- Holds one lower point of an upright solar panel away from a lander's frame.
- Datum: the outer face of the panel's channel, where the strut's axis meets it.
- Panel side: a 2.4 mm wall with a 13 × 6.6 mm slot. A 1.6 mm washer and a 5.2 mm high M6 nut go behind it. The channel's far wall is 23 mm from the datum.
- Frame side: a 50.8 mm tube of 6061. Its axis crosses the strut's axis 138 mm from the datum and leans 12.2 degrees from square to it.
- Load: a 5 kg panel at 7 g. It hangs on four struts, but the upper two are about twice as long and bend far more easily, so the lower two are taken to carry it all: 172 N across the strut at the datum.
- Eight needed yearly, for use in vacuum.

One end must bolt and the other must join a leaning round tube. I turn the strut from 19.05 mm 6061 bar with its own M6 stud, then mill a 25.4 mm radius cope at 12.2 degrees so that it sits on the tube for welding.

About 112 mm of strut stands clear of the tube. The load bends it by 172 × 112 = 19,300 N mm, which gives 19,300 / 679 = 28 MPa. Welded 6061 yields at about 105, so the solid bar has ample margin.

The stud is 11 mm long. Wall, washer and nut take 2.4 + 1.6 + 5.2 = 9.2 mm, and the end stays well short of the channel's far wall. A 2 mm undercut behind the thread lets the shoulder seat flat.

The model, in build123d:

```python
"""Lower strut."""

from math import atan, degrees, sqrt
from build123d import *

SIDES = [Rot(0, 0, 90 * k) for k in range(4)]
CORNERS = [Rot(0, 0, 90 * k - 45) for k in range(4)]  # x along a diagonal
GROUND_Z = 8
FOOT_AT = 652
FOOT_H = 88
TOP_AT, TOP_Z = 465, 1020
POST_L = 841
RAIL_D = 50.8
NODE_FLAT = 27
NODE_BRACE_Z = 56
SIDE_NODE_T = 6.35
UPPER_AT = 638
UPPER_Z = 354
LEAN = degrees(atan((FOOT_AT - TOP_AT) * sqrt(2) / (TOP_Z - GROUND_Z)))
STRUT_D = 19.05
PANEL_AT = 760
PAN_D = 14
RIB_W = 25.4
LOW_STRUT_Z = 560
STUD_D = 6
STUD_L = 11
FOOT_FRAME = CORNERS[0] * Pos(FOOT_AT * sqrt(2), 0, GROUND_Z)
SOLE_TO_POST = Rot(0, -LEAN, 0) * Rot(0, 0, 135)  # x and y then point at the two neighbouring corners
POST_FRAME = FOOT_FRAME * SOLE_TO_POST
NODE_FRAME = POST_FRAME * Pos(0, 0, FOOT_H + POST_L)


def point(place, x=0, y=0, z=0):
    return (place * Pos(x, y, z)).position


def way(place, x=0, y=0, z=1):
    return point(place, x, y, z) - place.position


def mirrored(v):
    return Vector(-v.X, v.Y, v.Z)


class Span:
    """A tube between two flat faces: its place, its length and the mitre and bevel of each end."""

    def __init__(self, start, start_face, end, end_face):
        along = (end - start).normalized()
        plane = Plane(start, x_dir=along, z_dir=Vector(0, 0, 1) - along * along.Z)
        self.start, self.end, self.place, self.length = start, end, plane.location, (end - start).length
        self.cuts = [
            [degrees(atan(-face.dot(axis) / face.dot(along))) for axis in (plane.y_dir, plane.z_dir)]
            for face in (start_face, end_face)
        ]


def brace(at, z, end, face):
    """The right and the left brace from the side node on -y."""
    start, normal = Vector(SIDE_NODE_T / 2, -at, z), Vector(1, 0, 0)
    return Span(start, normal, end, face), Span(mirrored(start), normal, mirrored(end), mirrored(face))


FLAT = way(POST_FRAME, 0, 1, 0)
UPPER = brace(UPPER_AT, UPPER_Z, point(NODE_FRAME, 0, NODE_FLAT, NODE_BRACE_Z), FLAT)
BRACE_WAY = way(SIDES[1], *(UPPER[0].end - UPPER[0].start).normalized())
BRACE_FOOT = point(SIDES[1], *UPPER[0].start)
LOW_ROOT = BRACE_FOOT + BRACE_WAY * ((LOW_STRUT_Z - BRACE_FOOT.Z) / BRACE_WAY.Z)
LOW_COPE = degrees(atan(-BRACE_WAY.X / sqrt(1 - BRACE_WAY.X**2)))
RIB_AT = PANEL_AT - PAN_D - RIB_W
LOW_STRUT_L = RIB_AT - LOW_ROOT.X
STUD_SECTION = [
    (STUD_D / 2 - 0.8, -STUD_L), (STUD_D / 2, 0.8 - STUD_L), (STUD_D / 2, -2), (STUD_D / 2 - 0.7, -2), (STUD_D / 2 - 0.7, 0),
    (STRUT_D / 2, 0),
]


def half_section(outside, inside=None):
    """The sketch that a turned piece is revolved from; solid unless it has an inside."""
    inside = inside or [(0, outside[0][1]), (0, outside[-1][1])]
    with BuildSketch(Plane.XZ) as section:
        with BuildLine():
            Polyline(outside + inside[::-1], close=True)
        make_face()
    return section.sketch


length = LOW_STRUT_L
cope = LOW_COPE

with BuildPart() as strut:
    revolve(half_section(STUD_SECTION + [(STRUT_D / 2, length - RAIL_D / 4)]))
    with Locations(Pos(0, 0, length) * Rot(90 - cope, 0, 0)):
        Hole(RAIL_D / 2, RAIL_D)

result = strut.part
```
